Upper half of a robot mop's clip-on water tank. Datum: the robot's axis, and its flat roof over the tank (height 0).

- Tank base: clear ABS, seam at −2.8 mm, outer radius 153, half-width 105 without its wings, front wall 89 behind the axis, walls 2.4 thick (the rear one's inner radius is 150.1 at the seam), floor at −24.6. The rear wall runs on as wings round the robot's sides, to 97° from straight ahead.
- Robot's rear wall: radius 150, above the tank.
- Two roof spigots, 42 left, 97.5 and 109.5 behind, 6 mm long, each in a rubber seal 8 mm across and 7 long. The first feeds a 5.9 mm riser, whose tip carries an O-ring for a 6.4 mm bore and spans −12.4 to −9; the second draws from the tank's floor.
- Two roof pegs, 3 × 3 mm, 20 to each side, 102 behind: they take 11 N if the mop snags.
- Two magnets, 6 × 3 mm, 43 to each side, 135 behind, facing the roof's.
- Filler plug: 12 mm hole, 40 right, 116 behind; 1.8 mm thick head, 19 mm across, with a pull tab, 12 mm wide, that reaches 21.5 left of the hole's centre, and a tether whose 3.4 mm stud is pressed in 26 to the right of it.

Owners watch the level. 100,000 yearly.

The level must show and the seam must never leak, so I mould the top in the same clear ABS as the base and weld the two. A lip, 1.2 mm thick and 1.5 mm deep, fits just inside the base's wall and locates the parts for welding. If the plate met that wall flat on flat, an ultrasonic weld would have no ridge to melt and the seam might leak. So the plate's underside has a pointed ridge, 0.5 mm high and 1 mm wide at its root, over the middle of the wall all round and along the wings.

The plate is 2.8 mm thick and fills the space from seam to roof. A rim at the rear and along the base's wings rises to +6 mm outside the robot's wall and hides the joint.

Under the first spigot hangs a sleeve with a 6.4 mm bore. The riser slides in it on its O-ring, so it cannot hold the seam open during welding. Under the second a dip tube ends 1 mm above the floor, to draw nearly all the water.

The peg sockets are 3.2 mm wide, which gives 0.1 mm of play all round, so the pegs carry the mop's drag. The magnet pockets are 3.05 mm deep and keep the magnets just below the surface.

The plug lies in a 2 mm recess, just below the plate's surface. A scoop 7 mm deep lets a fingertip under its tab.

The part in FreeCAD (millimetres):

```python
"""Tank top. Heights count from the ground, so the robot's roof over the tank lies at z = 31; +x is the robot's left, +y its rear."""

import FreeCAD as App
import Part
from FreeCAD import Vector
from math import cos, radians, sin, sqrt, tan

RIB_DRAFT = 0.6
BODY_R = 150
RECESS_Z = 31
LEAD_IN = 0.35
TANK_R, TANK_X, TANK_Y, TANK_FROM, TANK_WALL = 153, 105, 89, 97, 2.4
TANK_Z = 4
TANK_SEAM_Z = 28.2
TANK_RIM_Z = 37
RIDGE_H = 0.5  # the welding ridge is twice as wide at its root
RISER_Z = (17.5, 18.6, 22)
RISER_BORE = 6.4
PLUG_TAB, PLUG_TETHER, PLUG_SCOOP = (21.5, 12), (-26, 7, 3), (22, 30, 18, 7)  # reach, width; place, button, stud; from, to, width, depth
PORT_X = 42
PORT_Y = (97.5, 109.5)
SOCKET_Z = 24
FILLER = (-40, 116)
FILLER_D = (12, 24)
MAGNET_AT = (43, 135)
PEG_AT = (20, 102)


def around(r, bearing):
    return r * sin(radians(bearing)), -r * cos(radians(bearing))


def both(*points):
    """Each point, then its twin on the right side."""
    return [(side * x, *rest) for x, *rest in points for side in (1, -1)]


SIDES = (1, -1)
PORTS = [(PORT_X, y) for y in PORT_Y]


def outline(*corners):
    """A face through corners (x, y) or (x, y, z)."""
    points = [Vector(*c) for c in corners]
    return Part.Face(Part.makePolygon(points + points[:1]))


def rounded(*arcs):
    """A wire of arcs, each given by three points, with straight lines between them."""
    edges = []
    for arc, following in zip(arcs, arcs[1:] + arcs[:1]):
        start, middle, end = [Vector(*p) for p in arc]
        edges += [Part.Arc(start, middle, end).toShape(), Part.makeLine(end, Vector(*following[0]))]
    return Part.Wire(edges)


def oblong(x0, x1, y0, y1, r=0):
    if not r:
        return outline((x0, y0), (x1, y0), (x1, y1), (x0, y1))
    m = r * (1 - sqrt(0.5))
    return Part.Face(rounded(((x0, y0 + r), (x0 + m, y0 + m), (x0 + r, y0)),
                             ((x1 - r, y0), (x1 - m, y0 + m), (x1, y0 + r)),
                             ((x1, y1 - r), (x1 - m, y1 - m), (x1 - r, y1)),
                             ((x0 + r, y1), (x0 + m, y1 - m), (x0, y1 - r))))


def slot(x0, x1, r, z=0):
    """The wire round two equal circles on the x axis."""
    return rounded(((x1, -r, z), (x1 + r, 0, z), (x1, r, z)),
                   ((x0, r, z), (x0 - r, 0, z), (x0, -r, z)))


def segment(r, x, y):
    """The part of a disc that lies behind y and within x to each side."""
    end = (r * r - x * x) ** 0.5
    corners = [Vector(x, end), Vector(x, y), Vector(-x, y), Vector(-x, end)]
    edges = [Part.makeLine(a, b) for a, b in zip(corners, corners[1:])]
    edges.append(Part.Arc(corners[-1], Vector(0, r), corners[0]).toShape())
    return Part.Face(Part.Wire(edges))


def prism(face, z0, z1):
    """A face extruded from z0 to z1."""
    return face.translated(Vector(0, 0, z0)).extrude(Vector(0, 0, z1 - z0))


def turned(*profile):
    """A profile of (radius, z) revolved about z; its seam lies at the rear."""
    return outline(*((0, r, z) for r, z in profile)).revolve(Vector(0, 0, 0), Vector(0, 0, 1), 360)


def disc(d, z0, z1):
    return turned((0, z0), (d / 2, z0), (d / 2, z1), (0, z1))


def post(d, root, tip, taper=RIB_DRAFT):
    """A drafted boss or core pin, d across at its tip."""
    return turned((0, root), (d / 2 + abs(tip - root) * tan(radians(taper)), root), (d / 2, tip), (0, tip))


def bore(d, mouth, end):
    """A plain hole with a lead-in at its mouth."""
    way = 1 if end > mouth else -1
    return turned((0, mouth), (d / 2 + LEAD_IN, mouth), (d / 2, mouth + LEAD_IN * way), (d / 2, end), (0, end))


def wedge(start, end, z0, z1, taper=0):
    """All that lies between two bearings; the slanted extrusion leans both ends in by the taper."""
    steps = [start + (end - start) * k / 4 for k in range(5)]
    face = outline((0, 0), *(around(2 * BODY_R, b) for b in steps))
    shift = (z1 - z0) * tan(radians(taper)) / sin(radians((end - start) / 2))
    return face.translated(Vector(0, 0, z0)).extrude(Vector(*around(shift, (start + end) / 2), z1 - z0))


def sector(start, end, *profile, taper=0):
    """A revolved profile between two bearings; its ends lean in upward."""
    low, high = min(p[1] for p in profile) - 0.5, max(p[1] for p in profile) + 0.5
    return turned(*profile).common(wedge(start, end, low, high, taper)).removeSplitter().Solids[0]


def at(places, *shapes):
    """A pattern: the shapes at each point."""
    return [shape.translated(Vector(*p)) for p in places for shape in shapes]


def tank_outline(inset=0):
    return segment(TANK_R - 0.5 - inset, TANK_X - inset, TANK_Y + inset)


def weld_ridge():
    """A pointed ridge over the middle of the base's wall and along its wings, which the ultrasonic weld melts. Its root is sunk into the plate, and its runs cross at the corners."""
    r, x, y, sunk, past = TANK_R - 0.5 - TANK_WALL / 2, TANK_X - TANK_WALL / 2, TANK_Y + TANK_WALL / 2, 0.2, 0.4
    half, root = RIDGE_H + sunk, TANK_SEAM_Z + sunk

    def section(middle):
        return (middle, TANK_SEAM_Z - RIDGE_H), (middle + half, root), (middle - half, root)

    rear = sector(TANK_FROM + 0.5, 359.5 - TANK_FROM, *section(r))
    front = outline(*((-x - past, a, z) for a, z in section(y))).extrude(Vector(2 * (x + past), 0, 0))
    y0, y1 = y - past, (r * r - x * x) ** 0.5 + past
    return [rear, front, *(outline(*((a, y0, z) for a, z in section(s * x))).extrude(Vector(0, y1 - y0, 0)) for s in SIDES)]


def plug_outline(gap=0):
    """Button, tether and pull tab, about the filler's middle."""
    (reach, wide), (far, button, _) = PLUG_TAB, PLUG_TETHER
    return [Part.Face(slot(far, far + 1, button / 2 + gap)),
            oblong(far, 0, -2 - gap, 2 + gap),
            oblong(0, reach + gap, -wide / 2 - gap, wide / 2 + gap, 3 + gap)]


def plug_rooms(grow):
    """The recess that the plug lies in, the scoop under its tab, and the hole for its tether's stud."""
    near, far, wide, deep = PLUG_SCOOP
    r, depth = wide / 2 + grow, deep + grow
    scoop = Part.makeLoft([slot(near, far, r, RECESS_Z),
                           slot(near, far, r - depth * tan(radians(10)), RECESS_Z - depth)], True, True)
    stud = disc(PLUG_TETHER[2] + 2 * grow, RECESS_Z - 5.5 - grow, RECESS_Z).translated(Vector(PLUG_TETHER[0], 0, 0))
    return at([FILLER], disc(FILLER_D[1] + 2 * grow, RECESS_Z - 2 - grow, RECESS_Z),
              *(prism(part, RECESS_Z - 2 - grow, RECESS_Z) for part in plug_outline(0.5 + grow)),
              scoop, stud)


under, floor = TANK_SEAM_Z, SOCKET_Z - 1.5
top = sector(TANK_FROM + 0.07, 359.93 - TANK_FROM, (BODY_R + 0.35, under), (TANK_R - 0.5, under), (TANK_R, under + 0.6), (TANK_R - 0.15, TANK_RIM_Z - 0.5),
             (TANK_R - 0.7, TANK_RIM_Z), (BODY_R + 0.5, TANK_RIM_Z), taper=RIB_DRAFT)
top = top.fuse(prism(tank_outline(0.2), under, RECESS_Z)).removeSplitter()
lip = prism(tank_outline(TANK_WALL + 0.15), under - 1.5, under).cut(prism(tank_outline(TANK_WALL + 1.35), 0, 40))  # welding lip
top = top.fuse(lip).removeSplitter()
top = top.multiFuse(weld_ridge()).removeSplitter()
top = top.multiFuse([
    *at(PORTS[:1], post(10.8, under + 1, RISER_Z[0])),
    *at(PORTS[1:], post(11, under + 1, floor), post(4.6, floor + 1, TANK_Z + TANK_WALL + 1)),
    *plug_rooms(1.8),
    *at(both(MAGNET_AT), post(9, under + 1, RECESS_Z - 4.6)),
    *at(both(PEG_AT), post(6.4, under + 1, RECESS_Z - 5)),
]).removeSplitter()
top = top.cut([
    *at(PORTS, post(8, RECESS_Z + 1, SOCKET_Z), post(2, SOCKET_Z + 1, TANK_Z)),
    *plug_rooms(0),
    *at([FILLER], disc(FILLER_D[0], 20, 40)),
    *at(PORTS[:1], bore(RISER_BORE, RISER_Z[0], floor)),
    *at(both(MAGNET_AT), post(6.1, 40, RECESS_Z - 3.05)),
    *at(both(PEG_AT), post(3.2, 40, RECESS_Z - 3.4)),
]).removeSplitter()

result = top
Part.show(result)
```
